A 130 kg spraying drone lands on two skids, on rough ground. 40,000 skids a year.

Side view, x aft and z above the ground, in mm; the skid's plane leans inward by 8°:
- The front leg ends in a socket at x −439, z 576, and runs down and forward at 10° from vertical. The rear leg ends at x 247, z 398, and runs down and aft at 28°.
- Both sockets are bored 28.5, are 42 deep, and have an M5 cross bolt 22 from the leg's end.
- Crossbars tie the legs at z 364 and 229, each with an M4 bolt through the leg.
- Rubber shoes, 41 long and 3 thick under the tube, sit at x −441 and 327 and need straight tube.
- Each shoe takes up to 1,000 N in a hard landing.
- Mud, fertiliser and washing.

One bent tube can form both legs and both feet, with no joint near the ground. I use 6061-T6, 28 × 2 mm to suit the sockets, bent soft over a mandrel, then aged, drilled and powder-coated.

Between the feet the tube rises 71 mm, so the skid stands on its two shoes and not on a stone under its middle. All bends share a 62 mm radius, so one bending die does them. The corners are placed so that about 42 to 44 mm stays straight at each foot, just enough for a 41 mm shoe.

At the farthest point of each end bend the tube is about 84 mm from its shoe. A 1,000 N landing gives 84 N m there; over a section modulus of 992 mm³ that is 85 MPa, about a third of yield.

The socket holes are 5.5 mm for M5. The crossbar holes are 6.6 mm for an M4 bolt, and that play takes up bending tolerance.

Wash water and fertiliser get in round the bolts. Without a drain they would stay in the feet, the tube's lowest places, where the metal is bare inside. So each foot has a 5 mm hole in its underside, 25 mm from the shoe's middle toward the middle of the skid, which clears the shoe by 2 mm; it is drilled with the others, before coating. The skid's lean puts the lowest line of the bore 1.7 mm to one side of the hole's middle, still within the hole.

The model, in build123d:

```python
"""Skid, upright in the XZ plane: x as in the brief; z runs up the skid's leaning plane from the tube's axis at the feet, 17 mm above the ground."""

from collections import namedtuple
from math import atan2, cos, degrees, radians
from build123d import *

CUT = Mode.SUBTRACT
PITCH = {3: 0.5, 4: 0.7, 5: 0.8, 6: 1, 8: 1.25}  # ISO 261 coarse
CLEAR = {3: 3.4, 4: 4.5, 5: 5.5, 6: 6.6, 8: 9}  # ISO 273 medium
Drilled = namedtuple("Drilled", "at along d depth thread reamed fine sunk", defaults=(0, False, 0, 0))
End = namedtuple("End", "name out face height rise sweep reach roll fold depth tall mid")
FRONT = End("Front", -1, -376, 635, -0.5, 30.5, 792, -4, 112, 70, 81, 12)
REAR = End("Rear", 1, 222, 452, 2.6, 43, 857, 7.5, 125, 36, 58, -22)
SKID_D, SKID_WALL, SKID_R, SKID_Y, SKID_LEAN = 28, 2, 62, 272, 8
SHOE_T, SHOES = 3, (-441, 327)
SKID_DRAIN, DRAIN_IN = 5, 25  # Its diameter, and its distance from a shoe's middle toward the middle of the skid
SKID_Z = SKID_D / 2 + SHOE_T
SKID_PATH = [(-439, 576), (-536.5, SKID_Z), (-400, SKID_Z), (-296, 88), (183, 88), (287, SKID_Z), (451.5, SKID_Z), (247, 398)]
SOCKET_BOLT = 22
BAR_Z = {"Front": 364, "Rear": 229}


def outline(points, inset=0):
    """A polygon through (x, y) or (x, y, corner radius)."""
    corners = [tuple(p[:2]) for p in points]
    area = sum(a[0] * b[1] - a[1] * b[0] for a, b in zip(corners, corners[1:] + corners[:1]))
    with BuildSketch() as sketch:
        Polygon(*(corners if area > 0 else corners[::-1]), align=None)
        for x, y, radius in (p for p in points if len(p) > 2):
            fillet(sketch.vertices().sort_by_distance((x, y, 0))[0], radius)
        if inset:
            offset(amount=-inset, kind=Kind.INTERSECTION)
    return sketch.sketch


def tap_drill(hole):
    return round(hole.d - (hole.fine or PITCH[hole.d]), 1)


def drill(holes):
    """Drilled, reamed and tapped holes, each with the drill's point at its depth."""
    tools = []
    for hole in holes:
        r = (tap_drill(hole) if hole.thread else hole.d) / 2
        mouth = [(hole.d / 2, -1), (hole.d / 2, hole.thread), (r, hole.thread)] if hole.thread else [(r, -1)]
        if hole.sunk:
            mouth = [(hole.sunk / 2 + 1, -1), (r, hole.sunk / 2 - r)]
        profile = outline([(0, -1), *mouth, (r, hole.depth - 0.6 * r), (0, hole.depth)])
        tools.append(Plane(hole.at, z_dir=hole.along).location * revolve(Plane.XZ * profile, Axis.Z, mode=Mode.PRIVATE).solid())
    add(tools, mode=CUT)


def spot(place, x=0, y=0, z=0):
    """A point of a frame, seen from outside it."""
    return (place * Location((x, y, z))).position


def way(place, x=0, y=0, z=0):
    """A direction of a frame, seen from outside it."""
    return (spot(place, x, y, z) - place.position).normalized()


def at(x=0, y=0, z=0, rx=0, ry=0, rz=0):
    return Location((x, y, z), (rx, ry, rz))


def bent_tube(corners, radius, d, wall):
    """Sweeps a tube along corners in the XZ plane."""
    with BuildLine() as path:
        FilletPolyline(*[(x, 0, z) for x, z in corners], radius=radius)
    (x0, z0), (x1, z1) = corners[:2]
    with BuildSketch(Plane((x0, 0, z0), x_dir=(0, 1, 0), z_dir=(x1 - x0, 0, z1 - z0))) as section:
        Circle(d / 2)
        Circle(d / 2 - wall, mode=CUT)
    sweep(section.sketch, path.wire())


def skid_place(side):
    return at(0, side * SKID_Y, SKID_Z, rx=side * SKID_LEAN)


def skid_corners():
    return [(x, (z - SKID_Z) / cos(radians(SKID_LEAN))) for x, z in SKID_PATH]


def leg_place(end):
    """The top of a leg in its skid: z up the tube, y square to the skid."""
    (x0, z0), (x1, z1) = skid_corners()[:2] if end is FRONT else skid_corners()[:-3:-1]
    return at(x0, 0, z0, ry=degrees(atan2(x0 - x1, z0 - z1)))


def tee_down(end):
    """From the top of a leg to its crossbar."""
    leg = skid_place(1) * leg_place(end)
    return (leg.position.Z - BAR_Z[end.name]) / way(leg, z=1).Z


def skid_holes():
    """Drains in the underside of both feet, and the bolt holes through the legs."""
    drains = [Drilled((x, 0, -SKID_D / 2), (0, 0, 1), SKID_DRAIN, 6) for x in (SHOES[0] + DRAIN_IN, SHOES[1] - DRAIN_IN)]
    return drains + [Drilled(spot(leg_place(end), SKID_D / 2, 0, -down), way(leg_place(end), -1), d, SKID_D + 3)
            for end in (FRONT, REAR) for down, d in ((SOCKET_BOLT, CLEAR[5]), (tee_down(end), CLEAR[6]))]


with BuildPart() as part:
    bent_tube(skid_corners(), SKID_R, SKID_D, SKID_WALL)
    drill(skid_holes())

result = part.part
```
